Design the inboard flange of a track's drive wheel. It keeps the roller chain from climbing off sideways when the vehicle turns on the spot.

Datum: wheel axis and the chain's middle plane. The sprocket is 10 mm thick, centred on that plane, with a 170 mm bore and six M8 screws on a 194 mm circle; they come from the inboard side and thread into the hub beyond. The chain is 22.7 mm wide. The undersides of the track shoes pass 140.6 mm from the axis. A fixed gearbox, 130 mm in diameter, reaches through the middle of the wheel. Stay within 70 mm inboard of the chain plane.

Side load is up to 1,800 N at one point of the rim. Mud, grit and water. 80 a year.

It is a ring, so I turn it from 6061-T6 tube in two chuckings and mill the six screw holes.

The outside is 280 mm: the rim supports the chain's flank over nearly its full height and stays 0.6 mm under the shoes. The screws' 9 mm holes leave 0.5 mm of play, so the disc is centred on the sprocket before they are tightened; both have a 170 mm bore for that. A raised face out to 216 mm seats on the sprocket. Outside that the rim stands 13 mm from the chain plane, which leaves the chain 1.65 mm.

The rim is 20 mm thick at its root and tapers to 12 at the edge. With 1,800 N at 32 mm from the root, spread over some 60 mm, stress is 57.6 N m / 4,000 mm³ = 14 MPa. The 170 mm bore clears the gearbox by 20 mm all round. Counterbores 10 mm deep sink the 8 mm screw heads out of the mud.

The model, in build123d:

```python
"""Guide disc. z runs outboard along the wheel's axis from the hull's side; the chain's middle plane lies at z = 97.5."""

import math
from collections import namedtuple
from functools import cache
from build123d import *

CLEARANCE = {3: 3.4, 4: 4.5, 5: 5.5, 6: 6.6, 8: 9, 10: 11, 12: 13.5, 16: 17.5}
COUNTERBORE = {3: 6.5, 4: 8, 5: 10, 6: 11, 8: 15, 10: 18, 12: 20}
HEADS = {"ISO4762": {3: (5.5, 3, 2.5), 4: (7, 4, 3), 5: (8.5, 5, 4), 6: (10, 6, 5), 8: (13, 8, 6), 10: (16, 10, 8), 12: (18, 12, 10)},
         "ISO7380": {3: (5.7, 1.65, 2), 4: (7.6, 2.2, 2.5), 5: (9.5, 2.75, 3), 6: (10.5, 3.3, 4), 8: (14, 4.4, 5), 10: (17.5, 5.5, 6), 12: (21, 6.6, 8)},
         "ISO10642": {4: (8.96, 2.48, 2.5), 5: (11.2, 3.1, 3), 6: (13.44, 3.72, 4), 16: (33.6, 8.8, 10)}, "ISO4017": {10: (16, 6.4, 16)}}
CAP = "ISO4762"
FLUSH = "ISO10642"
HULL_Y = 185
TRACK_Y = 282.5
WHEEL_GAP = 26
DRIVE_D = 280
SPROCKET_T, SPROCKET_BORE, DRIVE_BOSS_D = 10, 170, 216
CUT = Mode.SUBTRACT
HERE = Location()
Screws = namedtuple("Screws", "d length grip seats sunk kind", defaults=(0, CAP))


def polar(radius, degrees):
    return radius * math.cos(math.radians(degrees)), radius * math.sin(math.radians(degrees))


def hole_circle(centre, diameter, angles):
    """Places on a circle about the z of centre."""
    return [centre * Pos(*polar(diameter / 2, angle)) for angle in angles]


def evenly(count, start=0):
    return [start + 360 * k / count for k in range(count)]


def outline(points):
    """A sketch through corners (u, v), or (u, v, radius) where they are rounded."""
    if not isinstance(points, list):
        return points
    with BuildSketch() as shape:
        Polygon(*[point[:2] for point in points], align=None)
        for point in points:
            if len(point) > 2 and point[2]:
                fillet(shape.vertices().sort_by_distance((*point[:2], 0))[0], point[2])
    return shape.sketch


def turned(profile, at=HERE, mode=Mode.ADD):
    """Revolves corners (diameter, z), (diameter, z, chamfer) or (diameter, z, 0, radius) about the z of at."""
    corners, points = [Vector(d / 2, z) for d, z, *_ in profile], []
    for k, (corner, given) in enumerate(zip(corners, profile)):
        beside = (corners[k - 1], corners[(k + 1) % len(corners)])
        ends = [corner + (other - corner).normalized() * given[2] for other in beside] if len(given) == 3 else [corner]
        points += [(p.X, p.Y, *given[3:]) for p in ends]
    revolve(at * (Plane.XZ * outline(points)), Axis(at.position, at.z_axis.direction), mode=mode)


def rods(places, d, z0, z1, mode=Mode.ADD):
    """A cylinder from z0 to z1 at each place."""
    with Locations(*[place * Pos(0, 0, (z0 + z1) / 2) for place in places]):
        Cylinder(d / 2, z1 - z0, mode=mode)


def bores(places, d, z0, z1):
    rods(places, d, z0, z1, CUT)


def clear(screws, deep=None):
    """Clearance holes for a set of screws, with their counterbores or countersinks."""
    bores(screws.seats, CLEARANCE[screws.d], -(deep or screws.grip), 0)
    if screws.kind == FLUSH:
        head, high, _ = HEADS[FLUSH][screws.d]
        with Locations(*[seat * Pos(0, 0, (1 - high) / 2) for seat in screws.seats]):
            Cone(screws.d / 2, head / 2 + 1, high + 1, mode=CUT)
    elif screws.sunk:
        bores(screws.seats, COUNTERBORE[screws.d], 0, screws.sunk)


MIDDLE = TRACK_Y - HULL_Y  # from the hull's side to the middle of the track
FLIP = Rot(180, 0, 0)
SPROCKET_SCREWS = Screws(8, 40, 28, hole_circle(Pos(0, 0, MIDDLE - 23) * FLIP, 194, evenly(6)), 10)


@cache
def make_guide_disc():
    seat, rim = MIDDLE - SPROCKET_T / 2, MIDDLE - WHEEL_GAP / 2
    with BuildPart() as guide:
        turned([(SPROCKET_BORE, rim - 20, 1), (DRIVE_D - 40, rim - 20), (DRIVE_D, rim - 12), (DRIVE_D, rim, 2), (DRIVE_BOSS_D, rim), (DRIVE_BOSS_D, seat),
                (SPROCKET_BORE, seat, 1)])
        clear(SPROCKET_SCREWS)
    return guide.part


result = make_guide_disc()
```
